Design the running surface for a small wheel that rolls on the painted steel floor of a van's door track. It goes on a bought ball bearing.

- Bearing: 19 mm outside diameter, 6 mm wide, with 0.3 mm chamfers on the outer ring and C3 internal clearance. The inner ring stands still. The metal shields on both faces must stay free.
- The bearing's axis lies 13 mm above the floor, within 0.5 mm.
- Room: 7 mm to either side of the bearing's mid-plane, and a radius of 16 mm round its axis.
- Load: 150 N, radial. The wheel may also be nudged sideways, and the tyre must not creep off the bearing.
- Speed: up to 1 m/s along the floor.
- Temperature: -30 to +80 °C, with water, dust and salt.
- Yearly need: 50,000.

A pressed-on ring could creep off sideways, so the tyre is moulded in PA6 round the finished bearing. A lip 0.7 mm thick laps each face of the outer ring, reaching in to 17.5 mm diameter. That locks the tyre both ways and leaves the shields and inner ring free. The PA6 shrinks onto the outer ring as it cools, and the bearing's C3 clearance leaves room for that.

The tyre is 26.5 mm across, which puts the axis about 13.2 mm above the floor, and the wall over the bearing is about 3.7 mm thick. It is 9 mm wide, 4.5 mm each side of the bearing's mid-plane. Each face is recessed 0.8 mm inside a 20.5 mm circle, so the lips sit below the rim.

The tread falls 0.7 mm from its middle to each edge. This lets the wheel run slightly tilted without riding on a corner, and it releases the tyre from a mould parted at the crown. The parting line leaves a seam 0.1 mm high there.

The part in OpenSCAD (millimetres):

```openscad
// Centre tyre. Axis z; the mould's seam runs round the crown at z = 0.

$fn = 96;

tyre_d = 26.5;
tyre_w = 9;
tyre_crown = 0.7;
seam_w = 0.2;
seam_h = 0.1;
tyre_recess_d = 20.5;
lip_d = 17.5;
lip_h = 0.7;
bearing_d = 19;
bearing_w = 6;
ring_chamfer = 0.3;
edge_r = 0.4;  // corner radii at the rim and at the foot of the recess

crown = tyre_d / 2 - seam_h;
lip_z = bearing_w / 2 + lip_h;

// The crown's arc leaves the seam parallel to the axis
crown_h = (tyre_w - seam_w) / 2;
crown_r = (pow(tyre_crown, 2) + pow(crown_h, 2)) / (2 * tyre_crown);
crown_centre = [crown - crown_r, seam_w / 2];

// The rim's corner radius touches the crown's arc at rim_angle
rim_angle = asin((crown_h - edge_r) / (crown_r - edge_r));
rim_centre = crown_centre
    + (crown_r - edge_r) * [cos(rim_angle), sin(rim_angle)];
recess_centre = [tyre_recess_d / 2 - edge_r, lip_z + edge_r];

arc_steps = 24;

// Points from angle a towards b, without the last one
function arc(centre, r, a, b) = [
    for (i = [0 : arc_steps - 1])
        let (t = a + (b - a) * i / arc_steps)
            centre + r * [cos(t), sin(t)]
];

// The balls, cage and shields are drawn as one with the outer ring
module bearing_section() {
    r = bearing_d / 2;
    h = bearing_w / 2;
    polygon([
        [0, -h],
        [r - ring_chamfer, -h],
        [r, -h + ring_chamfer],
        [r, h - ring_chamfer],
        [r - ring_chamfer, h],
        [0, h]
    ]);
}

// Upper half of the tyre's section, x is the radius and y the height
module section() {
    polygon(concat(
        [[tyre_d / 2, 0]],
        arc(crown_centre, crown_r, 0, rim_angle),
        arc(rim_centre, edge_r, rim_angle, 90),
        [
            [rim_centre[0], tyre_w / 2],
            [tyre_recess_d / 2, tyre_w / 2]
        ],
        arc(recess_centre, edge_r, 0, -90),
        [
            [recess_centre[0], lip_z],
            [lip_d / 2, lip_z],
            [lip_d / 2, 0]
        ]
    ));
}

module tyre() {
    rotate_extrude()
        difference() {
            union() {
                section();
                mirror([0, 1]) section();
            }
            bearing_section();
        }
}

tyre();
```
